Two of these side plates, 56 mm apart, join a pair of track rollers into a rocking bogie, and 40 are needed a year. From the centre of the 14 mm pivot pin, the roller axles lie 52.5 mm to each side and 14 mm down, a hardened 10 mm stop dowel is held 20 mm straight up, and the pin and both axles end flush against the plate with M6 threads. Crossing a kerb, one roller can put 0.86 kN on a plate and the dowel 2.25 kN, and the belt's guide horns pass under the plate 31 mm below the pivot, in mud and grit.

The horns set how low the plate may reach. A roller eye 25 mm across reaches 26.5 mm below the pivot and leaves 4.5 mm above them. Between the eyes the plate is a slim rocker, which gives the belt room to bend up over a stone.

I cut it by laser from 6 mm S235. The arms are 17 mm deep. Beside the 30 mm boss, 0.86 kN × 37.5 mm on a section modulus of 289 mm³ makes 112 MPa, about half the yield. Corners between arms, boss and horn are blended at 12 mm. Each arm also has a 5.5 mm hole on its centre line, where the stress is still only 81 MPa.

An upright horn, 18 mm wide, carries the stop dowel. Its hole is reamed to 9.98 mm so that the dowel presses in, and 2.25 kN bears on it with 38 MPa. The other three holes are plain 6.6 mm clearance for M6. At the pivot, roller and dowel together push with 2.4 kN, and one stainless M6 grips with only about 1 kN, so the plate can slip 0.3 mm until the screw bears on its hole. The screw stands that, with 120 MPa in shear, but slipping can loosen it, so it must be set with thread locker. Powder coat finishes the plate, with the dowel's hole plugged, as a coat inside it would spoil the press fit.

CAD program (FreeCAD, mm):

```python
"""Bogie plate. A slim rocker, waisted between its boss and the rollers' eyes."""

import math
import FreeCAD as App
import Part
from FreeCAD import Vector

CLEAR = {3: 3.4, 4: 4.5, 5: 5.5, 6: 6.6, 8: 9, 10: 11}
DOWEL_TIGHT = -0.02
BOGIE_SPAN = 105
BOGIE_DROP = 14
BOGIE_T = 6
BOGIE_STOP = 20
ROCKER_EYE, ROCKER_BOSS, ROCKER_LUG, ROCKER_WAIST, ROCKER_BLEND, ROCKER_HOLE = 25, 30, 18, 17, 12, 5.5
STOP_PIN = (10, 70)


def blend(start, out, centre, radius, along):
    """The arc that blends a circle into a straight side, as three points from the circle to the side.

    The side passes through start and faces out; the blend lies along from the circle's centre."""
    rise = (start - centre).dot(out) + ROCKER_BLEND
    reach = radius + ROCKER_BLEND
    middle = centre + out * rise + along * math.sqrt(reach ** 2 - rise ** 2)
    to_circle = (centre - middle) * (1 / reach)
    halfway = (to_circle - out).normalize()
    return [middle + d * ROCKER_BLEND for d in (to_circle, halfway, -out)]


def drill(shape, points, d, depth):
    """Holes through the plate at each point."""
    return shape.cut([Part.makeCylinder(d / 2, depth, Vector(x, y, 0)) for x, y in points])


BOGIE_AXLES = [(-BOGIE_SPAN / 2, -BOGIE_DROP), (BOGIE_SPAN / 2, -BOGIE_DROP)]

boss = Vector(0, 0, 0)
waist = Vector(0, -BOGIE_DROP / 3, 0)
eye = Vector(*BOGIE_AXLES[1], 0)
along = (eye - waist).normalize()
up = Vector(-along.y, along.x, 0)
below = waist - up * (ROCKER_WAIST / 2)
above = waist + up * (ROCKER_WAIST / 2)

# The right half's arcs, anticlockwise from the bottom of the boss
boss_low = blend(below, -up, boss, ROCKER_BOSS / 2, along)
eye_low = blend(below, -up, eye, ROCKER_EYE / 2, -along)[::-1]
eye_high = blend(above, up, eye, ROCKER_EYE / 2, -along)
boss_high = blend(above, up, boss, ROCKER_BOSS / 2, along)[::-1]
lug = blend(Vector(ROCKER_LUG / 2, 0, 0), Vector(1, 0, 0), boss, ROCKER_BOSS / 2, Vector(0, 1, 0))
right = [
    boss_low,
    eye_low,
    [eye_low[2], eye + along * (ROCKER_EYE / 2), eye_high[0]],
    eye_high,
    boss_high,
    [boss_high[2], (boss_high[2] + lug[0]).normalize() * (ROCKER_BOSS / 2), lug[0]],
    lug,
]
left = [[Vector(-p.x, p.y, 0) for p in reversed(arc)] for arc in reversed(right)]
lug_end = [
    Vector(ROCKER_LUG / 2, BOGIE_STOP, 0),
    Vector(0, BOGIE_STOP + ROCKER_LUG / 2, 0),
    Vector(-ROCKER_LUG / 2, BOGIE_STOP, 0),
]
boss_bottom = [left[-1][2], Vector(0, -ROCKER_BOSS / 2, 0), right[0][0]]
arcs = right + [lug_end] + left + [boss_bottom]

# Straight sides join the arcs that don't touch
edges = []
for a, b in zip(arcs, arcs[1:] + arcs[:1]):
    edges.append(Part.Arc(*a).toShape())
    if a[2].distanceToPoint(b[0]) > 1e-6:
        edges.append(Part.LineSegment(a[2], b[0]).toShape())

plate = Part.Face(Part.Wire(edges)).extrude(Vector(0, 0, BOGIE_T))
plate = drill(plate, BOGIE_AXLES + [(0, 0)], CLEAR[6], BOGIE_T)
plate = drill(plate, [(x, -2 * BOGIE_DROP / 3) for x in (-BOGIE_SPAN / 4, BOGIE_SPAN / 4)], ROCKER_HOLE, BOGIE_T)
plate = drill(plate, [(0, BOGIE_STOP)], STOP_PIN[0] + DOWEL_TIGHT, BOGIE_T)

result = plate
Part.show(result)
```
